A hand exoskeleton is driven by elastic cord loops hooked round a plain cross rod. Nothing on the rod stops them from creeping along it towards the wearer's hand. We need a stopper.

- Rod: 6 mm diameter, smooth, 136 mm between its end plates. The stopper is slipped on from one end before the second plate goes on.
- Cords: up to five loops, 4 mm thick, lying against the rod. They pull square to it, so the stopper only sees their drift.
- It must hold at any height on the rod and be easy to move.
- Nothing may stick out that could snag a cord or a sleeve.
- Worn at home, next to clothing and sweat.
- 20 a year.

A ring with one set screw does this, and it needs no groove or hole in the rod. I turn it from 6061 bar: the load is slight, and the alloy stands up well to sweat.

The bore is 6.1 mm, so it slides freely on the 6 mm rod. A 4 mm cord has its centre 5 mm from the rod's axis. An outside diameter of 12 mm reaches 6 mm out, past that centre, so a cord cannot ride over the edge.

The wall is then 2.95 mm. An M3 x 3 set screw bears on the rod and ends level with the outside, which leaves nothing to snag. A length of 6 mm puts 1.5 mm of metal on each side of the thread. The outer edges have 0.3 mm chamfers. The thread is tapped in a jig after the ring is parted off and faced.

The part in FreeCAD (millimetres):

```python
"""Rod collar. Keeps the cords from riding up the rod."""

import FreeCAD as App
import Part
from FreeCAD import Vector

LEAD_IN = 0.3
COLLAR_D, COLLAR_T, COLLAR_BORE = 12, 6, 6.1

collar = Part.makeCylinder(COLLAR_D / 2, COLLAR_T)
rims = [e for e in collar.Edges if isinstance(e.Curve, Part.Circle)]
collar = collar.makeChamfer(LEAD_IN, rims)
collar = collar.cut(Part.makeCylinder(COLLAR_BORE / 2, COLLAR_T + 2, Vector(0, 0, -1)))
collar = collar.cut(
    Part.makeCylinder(3 / 2, COLLAR_D, Vector(0, 0, COLLAR_T / 2), Vector(1, 0, 0))
)

result = collar
Part.show(result)
```
